Background: a football-playing humanoid has a bare aluminium strut as its shin, and wants a guard in front of it. Left and right legs use the same piece. Origin on the knee axis, y back, z up.

Requirements:
- Fix to the strut's flat sides at x = ±17, where there are M3 threads at (y, z) = (-31, -128) and (-14, -218) on both sides.
- Clear the thigh's barrel, 56.5 mm in radius about the knee axis, through the whole bend.
- Clear the knee's blocks, which reach forward to y = -46 outside x = ±27, between z = -47 and -75.
- Leave the ankle free: its axis is at z = -280, and the foot tips up by 50°.
- Take kicks and falls; be replaceable with one key.
- Need: 600 a year.

A kick should meet a curved face, not the strut's edges. The guard is a bowed plate 2.6 mm thick, from z = -36 down to -254, and tapers from 62 mm wide at the knee to 38 at the ankle. PC-ABS is tough enough for knocks, and moulding gives the double curve and the tabs in one shot.

Two pairs of tabs reach back and straddle the strut, with about 0.2 mm of play each side at the screws. They thicken from 1.7 mm at the tip toward the plate and widen from 11 mm round the screw, which gives both draft and a stiff root.

The screw holes lie across the mould's pull. They are drilled in a jig afterwards, which saves side cores.

At its top corners the guard passes about 3.4 mm outside the thigh's barrel. The lower edge ends 26 mm above the ankle axis. Four M3 button screws hold it.

From z = -105 up the plate's sag is 6 mm, so that its side edges stand 1.3 mm in front of the knee's blocks. The play of the screws in their 3.4 mm holes can tip it back by 0.5 mm there, which leaves 0.8 mm. With the 7 mm of sag that it has at z = -165, the gap would be only 0.3 mm, and the edges could touch the blocks.

CAD program (CadQuery, mm):

```python
"""Shin guard. A curved plate, with tabs behind it that straddle the strut."""

import math
import cadquery as cq

CLEAR = {2: 2.4, 2.5: 2.9, 3: 3.4, 4: 4.5, 5: 5.5, 6: 6.6}  # ISO 273
SHANK_CORE = 17
SHIN_SCREWS = [(-31, -128), (-14, -218)]
SHIN_ROWS = [(-254, 19, -25, 4), (-215, 22, -37, 5), (-165, 28, -49, 7), (-105, 31, -55, 6), (-36, 31, -56.5, 6)]  # z, half width, front, sag; the upper two clear the knee's blocks
FAR = 500


def polar(r, angle, centre=(0, 0)):
    return centre[0] + r * math.cos(math.radians(angle)), centre[1] + r * math.sin(math.radians(angle))


def belt(small, r, large, R):
    """The outline round two circles in the YZ plane, the large one on the -Y side of the small one."""
    angle = math.degrees(math.acos((R - r) / math.dist(small, large)))
    return (
        cq.Workplane("YZ")
        .moveTo(*polar(r, -angle, small))
        .threePointArc(polar(r, 0, small), polar(r, angle, small))
        .lineTo(*polar(R, angle, large))
        .threePointArc(polar(R, 180, large), polar(R, -angle, large))
        .close()
    )


def eased(rows, count):
    """Rows at even steps, on curves that pass through the given ones and never overshoot them."""
    steps = [math.hypot(b[0] - a[0], max(abs(v - u) for u, v in zip(a[1:4], b[1:4]))) for a, b in zip(rows, rows[1:])]
    rates = [[(v - u) / h for u, v in zip(a, b)] for a, b, h in zip(rows, rows[1:], steps)]
    slopes = [rates[0], *([2 * p * q / (p + q) if p * q > 0 else 0 for p, q in zip(a, b)] for a, b in zip(rates, rates[1:])), rates[-1]]
    run, out = [sum(steps[:k]) for k in range(len(rows))], []
    for s in (i * run[-1] / count for i in range(count)):
        k = sum(start <= s for start in run) - 1
        t, h = (s - run[k]) / steps[k], steps[k]
        out.append([(1 + 2 * t) * (1 - t) ** 2 * a + t * (1 - t) ** 2 * h * p + t * t * (3 - 2 * t) * b + t * t * (t - 1) * h * q
                    for a, b, p, q in zip(rows[k], rows[k + 1], slopes[k], slopes[k + 1])])
    return [*out, rows[-1]]


def shin_body(inset, deep):
    def crescent(z, half, front, sag):
        outer, inner = front + inset, front + deep
        return (
            cq.Workplane("XY", origin=(0, 0, z))
            .moveTo(-half, outer + sag)
            .threePointArc((0, outer), (half, outer + sag))
            .lineTo(half, inner + sag)
            .threePointArc((0, inner), (-half, inner + sag))
            .close()
            .val()
        )

    return cq.Workplane(obj=cq.Solid.makeLoft([crescent(*row) for row in eased(SHIN_ROWS, 10)]))


plate, behind = shin_body(0, 2.6), shin_body(1, 40)

part = plate
for y, z in SHIN_SCREWS:
    wall = (
        cq.Workplane("XY", origin=(0, 0, z - 20))
        .polyline([(SHANK_CORE + dx, y + dy) for dx, dy in ((0.25, 6), (1.95, 6), (2.3, -30), (-0.1, -30))])
        .close()
        .extrude(40)
    )
    tab = wall.intersect(belt((y, z), 5.5, (y - 30, z), 14).extrude(FAR, both=True)).intersect(behind)
    part = part.union(tab).union(tab.mirror("YZ"))

holes = cq.Workplane("YZ").pushPoints(SHIN_SCREWS).circle(CLEAR[3] / 2).extrude(FAR, both=True)

result = part.cut(holes)
```
